The electronics at the back of an 80 mm joint actuator need a lid that technicians can take off, 1,500 a year. It closes on a plate with a 66 mm bore, four M2.5 threads on a 74 mm circle from 0 degrees and a 2.5 mm dowel at radius 37, 225 degrees; measured backwards from that joint, a 60 mm board has its back at 2.8 mm, its screw heads reach 4.9 mm, and transistors with their tops at 3.8 mm press a 2.5 mm thermal pad against the lid and give it about 2 W. A power socket, 10 by 8.8 mm with its latch and centred at x 0, y −21.6, stands out to 12.7 mm and must be latched by hand, a signal socket of 14.5 by 4.25 mm at x 0, y 24.5 reaches 6.8 mm, and the lid may be 8 mm deep at most.

The lid also cools the transistors, so it is aluminium, 6061-T6, turned from bar and anodised, with the openings milled from behind.

It is 7 mm deep, which puts the signal socket just below the outer face and lets the power socket's latch stand clear. The floor is 1.2 mm thick, so its inside lies 5.8 mm from the joint. That clears the screw heads by 0.9 mm and squeezes the pad from 2.5 to about 2 mm.

A 65.94 mm spigot, 1.5 mm high, centres the lid with 0.06 mm of play, so it comes off by hand, and the dowel hole fixes its angle. The windows leave 0.8 to 1.4 mm round the sockets and are chamfered where the leads come out. Four notches in the rim, 2.4 mm deep, sink the screw heads and leave 1.8 mm of wall to the 64 mm pocket.

CAD program (CadQuery, mm):

```python
"""Rear cover. z = 0 is the face that lies on the bearing plate; z points into the plate, so depths measured backwards are negative."""

import cadquery as cq
from math import cos, hypot, radians, sin

BODY_D = 80
COVER_L = 7
EDGE, LEAD_IN, BREAK = 0.3, 0.5, 0.2  # chamfers: outside edges and spigot, windows, small edges
PILOT_PLAY = 0.06
M25_CLEAR = 2.7
NOTCH_W = 6.4
NOTCH_H = 2.4
COVER_PCD, COVER_SCREWS = 74, 4
DOWEL_R = 37
DOWEL_TURN = 225
DOWEL_SLIP_D = 2.6
PLATE_POCKET_D = 66
COVER_SPIGOT_H, COVER_POCKET_D, COVER_FLOOR_T = 1.5, 64, 1.2
POWER_AT = (0, -22.3)
POWER_LATCH = 1.4
SIGNAL_AT = (0, 24.5)
POWER_WINDOW, SIGNAL_WINDOW, WINDOW_R = (11.6, 10.8), (16.5, 7), 1.7
WINDOWS = [((POWER_AT[0], POWER_AT[1] + POWER_LATCH / 2), POWER_WINDOW), (SIGNAL_AT, SIGNAL_WINDOW)]


def polar(r, angle):
    return r * cos(radians(angle)), r * sin(radians(angle))


def spaced(count, first=0):
    """Angles evenly spaced round the axis."""
    return [first + k * 360 / count for k in range(count)]


def notch(z, pcd, width, height, rim):
    """A round-ended pocket that runs from a bolt circle out through the rim, its mouth chamfered."""
    x, y = mouth_of(rim, width), width / 2
    plane = cq.Workplane("XY", origin=(0, 0, z))
    slot = plane.center(pcd / 2 + width, 0).slot2D(3 * width, width).extrude(height)
    mouth = plane.polyline([(x, -y), (x + 1, -y - 1), (x + 1, y + 1), (x, y)]).close().extrude(height)
    return slot.union(mouth)


def mouth_of(rim, width):
    """How far from the axis the chamfer at such a pocket's mouth begins."""
    return (rim ** 2 - width ** 2) ** 0.5 / 2 - EDGE


COVER_ANGLES = spaced(COVER_SCREWS)

spigot = (
    cq.Workplane("XY", origin=(0, 0, -COVER_L / 2))
    .circle((PLATE_POCKET_D - PILOT_PLAY) / 2)
    .extrude(COVER_L / 2 + COVER_SPIGOT_H)
    .faces(">Z").edges().chamfer(EDGE)
)
pocket = (
    cq.Workplane("XY", origin=(0, 0, COVER_FLOOR_T - COVER_L))
    .circle(COVER_POCKET_D / 2)
    .extrude(COVER_L - COVER_FLOOR_T + COVER_SPIGOT_H)
)
cover = (
    cq.Workplane("XY", origin=(0, 0, -COVER_L))
    .circle(BODY_D / 2)
    .extrude(COVER_L)
    .edges("%CIRCLE").chamfer(EDGE)
    .union(spigot)
    .cut(pocket)
    .faces(">Z").edges(cq.selectors.RadiusNthSelector(0)).chamfer(BREAK)
)

pocket_notch = notch(-COVER_L, COVER_PCD, NOTCH_W, NOTCH_H, BODY_D)
for angle in COVER_ANGLES:
    cover = cover.cut(pocket_notch.rotate((0, 0, 0), (0, 0, 1), angle))

cover = (
    cover.copyWorkplane(cq.Workplane("XY"))
    .pushPoints([polar(COVER_PCD / 2, angle) for angle in COVER_ANGLES])
    .hole(M25_CLEAR)
    .copyWorkplane(cq.Workplane("XY"))
    .pushPoints([polar(DOWEL_R, DOWEL_TURN)])
    .hole(DOWEL_SLIP_D)
)

# windows for the power and signal plugs, chamfered where the leads leave
for place, size in WINDOWS:
    window = (
        cq.Workplane("XY", origin=(*place, -COVER_L))
        .rect(*size)
        .extrude(COVER_FLOOR_T)
        .edges("|Z").fillet(WINDOW_R)
    )
    cover = cover.cut(window)
cover = (
    cover.faces("<Z").edges()
    .filter(lambda e: hypot(e.Center().x, e.Center().y) < COVER_POCKET_D / 2)
    .chamfer(LEAD_IN)
)

result = cover
```
